Oil caught in a vacuum pump's exhaust is sucked back into the pumping chamber through a drilled port. This part sets how much can pass. If the oil runs out, air follows it and spoils the vacuum, so the passage must stay small.

Depths are from the port's outer face:

- The port is 8.8 mm across, with a flat floor at 14 mm. An M6 thread goes on from there for 9 mm.
- A screwed-in valve fills the port down to 8 mm.
- Pass at least 0.5 litres a minute of warm oil at 1 bar.
- Pass no more than 2 m³/h of air.
- It must go in and come out through the port with a plain screwdriver.
- Oil at up to 100 °C, with steady vibration; 400 a year.

The bore decides everything. At 1.5 mm its area is 1.77 mm². Warm oil at 1 bar leaves at about 9 m/s, which is roughly 1 litre a minute. Air at choked flow comes to 0.0177 cm² x 20 litres/s per cm² = 0.35 litres/s, or 1.3 m³/h.

I turn it from free-cutting brass, with the bore straight through. An M6 shank 7 mm long fits the 9 mm thread. The head is 8 mm across, which passes the 8.8 mm port, and 3 mm high, so its top lies 11 mm deep and clears the valve by 3 mm. A relief of 4.6 mm under the head lets it sit flat on the port's floor. A slot 1.2 mm wide and deep takes the screwdriver. Thread locker holds it against vibration.

The model, in build123d:

```python
"""Return jet. Lets the separated oil back into the pumping chamber, with little air.
Origin under the head, on the port's floor 14 mm deep; z points out of the port"""

from build123d import *

M6 = (6, 1)
JET_HEAD, JET_L, JET_RELIEF, JET_SLOT = (8, 3), 7, (4.6, 2), (1.2, 1.2)
RETURN_BORE = 1.5
Z = Vector(0, 0, 1)
UP = (Align.CENTER, Align.CENTER, Align.MIN)
CUT = Mode.SUBTRACT


def facing(point, way, x_dir=None):
    """The place at a point whose z points along way."""
    return Plane(origin=point, x_dir=x_dir, z_dir=way).location


def block(x0, x1, y0, y1, z0, z1, mode=Mode.ADD):
    with Locations((x0, y0, z0)):
        Box(x1 - x0, y1 - y0, z1 - z0, align=Align.MIN, mode=mode)


def figure(*corners):
    """A polygon; a third number at a corner is its radius."""
    with BuildSketch() as outline:
        Polygon(*[c[:2] for c in corners], align=None)
        for u, v, r in [c for c in corners if len(c) == 3]:
            fillet(outline.vertices().sort_by_distance((u, v, 0))[0], r)
    return outline.sketch


def turned(*corners, at=(0, 0, 0), mode=Mode.ADD):
    """Revolves (radius, z) corners about an upright axis."""
    revolve(Pos(at) * (Plane.XZ * figure(*corners)), Axis(at, Z), mode=mode)


def sleeve(bore, d, length):
    with BuildPart() as part:
        Cylinder(d / 2, length, align=UP)
        Cylinder(bore / 2, length, align=UP, mode=CUT)
    return part.part


JET_OUTSIDE = [(2.3, -JET_L), (M6[0] / 2, 0.7 - JET_L), (M6[0] / 2, 0), (JET_HEAD[0] / 2, 0), (JET_HEAD[0] / 2, JET_HEAD[1])]
bore = RETURN_BORE

width, depth = JET_SLOT
with BuildPart() as part:
    turned(*JET_OUTSIDE, (bore / 2, JET_HEAD[1]), (bore / 2, -JET_L))
    add(facing((0, 0, 0), -Z) * sleeve(JET_RELIEF[0], JET_HEAD[0], JET_RELIEF[1]), mode=CUT)
    block(-JET_HEAD[0], JET_HEAD[0], -width / 2, width / 2, JET_HEAD[1] - depth, JET_HEAD[1], CUT)

result = part.part
```
